This is the cold handle of a robot's soldering iron, 400 a year for machines with two irons each. From its lower end, an M16 x 1 nut reaches 6 mm up and pulls a flanged sleeve, 14.8 mm across, against the end face. A heater's base, 10 mm in diameter, enters from below and is sprung upward against a stop at 85 mm. Above the stop a ribbed socket, 7.08 mm across and 18 mm long, is pressed in from 85.5 mm, and a ribbed cord grip of the same size, 12 mm long, closes the top. Outside, a split clamp 41 mm long and a ring 9 mm long, both bored 17.02 mm, must slide along it to set the tip's height, over some 30 mm. About 10 W comes up from the hot end, and the clamp should stay near 55 °C.

Heat and sliding fits lead the choice. Stainless 303 conducts poorly, does not rust in flux fume and turns cleanly. The part is turned from drawn bar, from both ends.

Outside it is 16.98 mm, which leaves 0.04 mm in the clamp and the ring, so it slides without rocking. The length is 124 mm, which leaves 53 mm above a clamp set from 30 to 71 mm, enough for the 30 mm of adjustment. Socket and cord grip fit above the stop with 8.5 mm between them for the cores.

The 10.2 mm bore runs 85 mm up and gives the heater's base 0.1 mm all round, so little else touches the wall. A 7 mm bore from the top meets it there, and the step is the heater's stop. Ribs of 7.08 mm grip in that bore.

The lower 8 mm are cut to 16 mm for the thread. The square end face is the sleeve's seat.

CAD program (build123d, mm):

```python
"""Barrel. The cold handle: only the heater's base touches its 10.2 mm bore. Sliding it in the split clamp sets the tip's height coarsely.
z points up along the axis. The lower end lies at z = -95, so the heater's stop, 85 mm up, is at z = -10."""

import math
from build123d import *

BARREL_D = 17
BARREL_Z = (-95, 29)
SLEEVE_THREAD = (16, 1)
HEATER_BASE_Z = (-22, -10)
BARREL_BORE = 10.2
CORD_GRIP_D = 7


def outline(points):
    """A sketch through corners (a, b) or (a, b, radius)."""
    with BuildSketch() as sketch:
        Polygon(*[p[:2] for p in points], align=None)
        for radius in {p[2] for p in points if len(p) > 2 and p[2]}:
            corners = [p[:2] for p in points if p[2:] == (radius,)]
            fillet([v for v in sketch.vertices() if any(math.dist((v.X, v.Y), c) < 1e-5 for c in corners)], radius)
    return sketch.sketch


def turned(profile, mode=Mode.ADD):
    """A revolve of (radius, z) corners about z."""
    revolve(Plane.XZ * outline(profile), Axis.Z, mode=mode)


def barrel_profile():
    low, top, r, neck, bore, seat = *BARREL_Z, BARREL_D / 2 - 0.01, SLEEVE_THREAD[0] / 2, BARREL_BORE / 2, HEATER_BASE_Z[1]
    return [(bore, low), (neck - 0.6, low), (neck, low + 0.6), (neck, low + 8), (r, low + 8.5), (r, top - 2), (r - 2, top), (CORD_GRIP_D / 2, top), (CORD_GRIP_D / 2, seat), (bore, seat)]


with BuildPart() as p:
    turned(barrel_profile())

result = p.part
```
